Two jaws, left and right, grip a spruce panel from below at its end and carry it against a steel plate on top. Each holds up to 12 kN. We need six a year, and I'd like to stock one shape only.

Datum: the middle of the panel's end on its underside, y up the panel, x outward. The panel's half width is 160 mm at y = 0 and 242 mm at y = 75. A steel bar, flush with the underside, covers the end from y = −12.7 to 0 and out to x = 146.

Two M12 bolts come down through panel and plate at x = 70 and 140, y = 48; their holes in the panel are 18 mm wide. They end 52 mm below the panel's upper face, and the panel is 40 mm thick. There is no room for a nut below the jaw, and it stands in the rain. Spruce dents across the grain at about 2.5 MPa.

The area on the timber decides the outline. From y = 0 to 64 and out to the panel's slanting side, one jaw covers about 11,700 mm² with the timber's bolt holes taken off. But the bolts hold it at y = 48, about 15 mm farther up the panel than the middle of that area, so the load gathers toward the edge at y = 64. Counted on the strip centred on the bolts, y = 32 to 64, 12 kN presses on about 6,100 mm² with 2.0 MPa. Spruce bears that with a fifth in hand, though the edge itself is pressed hardest and may dent a little. The front edge runs on to y = −12.7 and covers the end bar. A 3 mm seam stays open between the two jaws.

With no room for nuts, the jaw is the nut: both M12 holes are tapped through its 12.7 mm, about seven turns. Each bolt pulls 6 kN, which S355 threads hold easily.

The outline is laser-cut from plate, and the holes are drilled and tapped. All features go straight through and neither face differs from the other, so the same piece turned over fits the other side. The corners are rounded to 2 mm, and the finished piece is zinc-plated against the rain.

The model, in build123d:

```python
"""Shoe jaw. The timber lies on the two jaws, and bears up against the far end of the plate; no screw is pulled out of the wood.

The panel's end, y = 0 in the brief, lies at y = 108 here. Either face may lie on the timber.
"""

import math
from typing import NamedTuple
from build123d import *

class Thread(NamedTuple):
    d: float
    pitch: float
    core: float


M12 = Thread(12, 1.75, 10.2)
DRILL_POINT, POINTED_DRILLS = 140, 25  # wider drills are flat-bottomed
LEAD_IN = 0.8
DOWN = (0, 0, -1)


class Holes(NamedTuple):
    """Like holes that enter at spots and run along way."""
    kind: str
    spots: list
    way: tuple
    d: float
    depth: float
    thread: Thread = None
    thread_depth: float = 0
    slope: float = 0


def tapped(spots, way, thread, thread_depth, depth=None):
    return Holes("tapped", spots, way, thread.core, depth or math.ceil(thread_depth + 3 * thread.pitch), thread, thread_depth)


def point_length(d):
    return d / 2 / math.tan(math.radians(DRILL_POINT / 2)) if d <= POINTED_DRILLS else 0


def flare(length, slope):
    """What a cone gains in radius."""
    return length * math.tan(math.radians(slope))


def cut_holes(table):
    for holes in table:
        r, depth = holes.d / 2, holes.depth
        wall = [(r, 0), (r, depth), (0, depth + (0 if holes.kind in ("recessed", "fitted", "coned") else point_length(holes.d)))]
        if holes.kind == "tapped":
            full = holes.thread_depth
            wall[:2] = [(holes.thread.d / 2, 0), (holes.thread.d / 2, full), (r, full)] + [(r, depth)] * (depth > full)
        if holes.kind in ("fitted", "reamed"):
            wall[:1] = [(r + LEAD_IN, 0), (r, LEAD_IN)]
        if holes.kind == "coned":
            wall[0] = (r + flare(depth, holes.slope), 0)
        cutter = Solid.revolve(Face(Wire.make_polygon([(0, 0, 0), *((x, 0, z) for x, z in wall)])), 360, Axis.Z)
        with Locations(*(Plane(spot, z_dir=holes.way) for spot in holes.spots)):
            add(cutter, mode=Mode.SUBTRACT)


def at_z(points, z):
    return [(x, y, z) for x, y in points]


PLATE = 12.7
SHELL_AT = 108
SHOE_BAR = 292
JAW_END, JAW_SEAM = (226, 172), 3
SHOE_BOLTS = [(x, SHELL_AT + 4 * M12.d) for x in (70, 140)]
SHOE_HEEL = (SHOE_BAR / 2, SHELL_AT - PLATE)
JAW_HOLES = [tapped(at_z(SHOE_BOLTS, PLATE), DOWN, M12, PLATE, PLATE)]


def shoe_jaw_blank():
    with BuildSketch() as blank:
        Polygon((JAW_SEAM / 2, SHOE_HEEL[1]), SHOE_HEEL, JAW_END, (JAW_SEAM / 2, JAW_END[1]), align=None)
        fillet(blank.vertices(), 2)
    return blank.sketch


with BuildPart() as part:
    extrude(shoe_jaw_blank(), amount=PLATE)
    cut_holes(JAW_HOLES)

result = part.part
```
